The battery of a heavy drone needs a case wall round its cells, open at top and bottom, where a lid and a base are each held by four 4.2 mm tapping screws. The cells form a block 82 × 198 mm and 198 mm high, with a 6 mm foam pad on each wide face that should start squeezed by 0.5 mm. From the case's upright middle axis, a guide tongue 22.4 mm wide stands at each narrow side with its tip at 112.4 mm and its body at 118.5 mm, and steers the battery as it drops in. A bulkhead's face lies 59 mm behind the axis, with free space in front, and a battery put in back to front must not go down. 200 a year; rain, soot and warm cells.

Everything that this wall needs runs straight up and down, so it is one extruded section in 6063-T6, sawn to 199 mm and painted. A folded sheet case would need guides, screw bosses and key fixed on.

The section is 98 × 220 mm with 2.5 mm walls. That leaves 93 mm inside for cells and pads, which are 94 mm when free, so each pad is squeezed by 0.5 mm.

Each narrow side has two ribs, 7 mm high, with 23 mm between them: 0.3 mm of play on each side of the tongue. Their tips stay 1.5 mm off the guide's body.

Fifteen fins on each wide face, 2 mm high at 13.5 mm pitch, add about 20 % of surface for cooling. One taller fin reaches 67 mm forward. Turned round, it lands on the bulkhead, 8 mm past its face.

The thick corners hold open screw ports of 3.3 mm for both ends.

The model, in CadQuery:

```python
"""Pack shell."""

import math
import cadquery as cq

BOTH = (-1, 1)
TAPPING_PILOT = 3.3  # for 4.2 mm tapping screws
SHELL_T, SHELL_W, SHELL_WALL, SHELL_R, SHELL_Z = 98, 220, 2.5, 6, (-207, -8)
FINS, FIN_PITCH, FIN_W, FIN_H = 15, 13.5, 5, 2
RIB_X, RIB_W, RIB_H = 14, 5, 7
KEY_REACH, KEY_W = 67, 3  # one tall fin faces forward; on a pack that is the wrong way round, it lands on the bulkhead
PORTS = [(i * 43.5, j * 104.5) for i in BOTH for j in BOTH]  # screw ports, open by 60 degrees

length = SHELL_Z[1] - SHELL_Z[0]
base = cq.Workplane("XY", origin=(0, 0, SHELL_Z[0]))

shell = base.rect(SHELL_T, SHELL_W).extrude(length).edges("|Z").fillet(SHELL_R)
fins = (
    base.rarray(1, FIN_PITCH, 1, FINS)
    .rect(SHELL_T + 2 * FIN_H, FIN_W)
    .extrude(length)
    .edges("|Z")
    .fillet(1)
)
ribs = (
    base.rarray(2 * RIB_X, 1, 2, 1)
    .rect(RIB_W, SHELL_W + 2 * RIB_H)
    .extrude(length)
    .edges("|Z")
    .fillet(1)
)
cavity = (
    base.rect(SHELL_T - 2 * SHELL_WALL, SHELL_W - 2 * SHELL_WALL - 14)
    .extrude(length)
    .union(base.rect(SHELL_T - 2 * SHELL_WALL - 14, SHELL_W - 2 * SHELL_WALL).extrude(length))
)

key_root = 1 - SHELL_T / 2
key = (
    base.moveTo((key_root - KEY_REACH) / 2, 0)
    .rect(key_root + KEY_REACH, KEY_W)
    .extrude(length)
    .edges("|Z")
    .fillet(1)
)

result = shell.union(fins).union(ribs).cut(cavity).union(key)

result = result.cut(base.pushPoints(PORTS).circle(TAPPING_PILOT / 2).extrude(length))
for x, y in PORTS:
    mouth = x - math.copysign(4.5, x)
    result = result.cut(
        base.polyline([(x, y), (mouth, y - 2.6), (mouth, y + 2.6)]).close().extrude(length)
    )
```
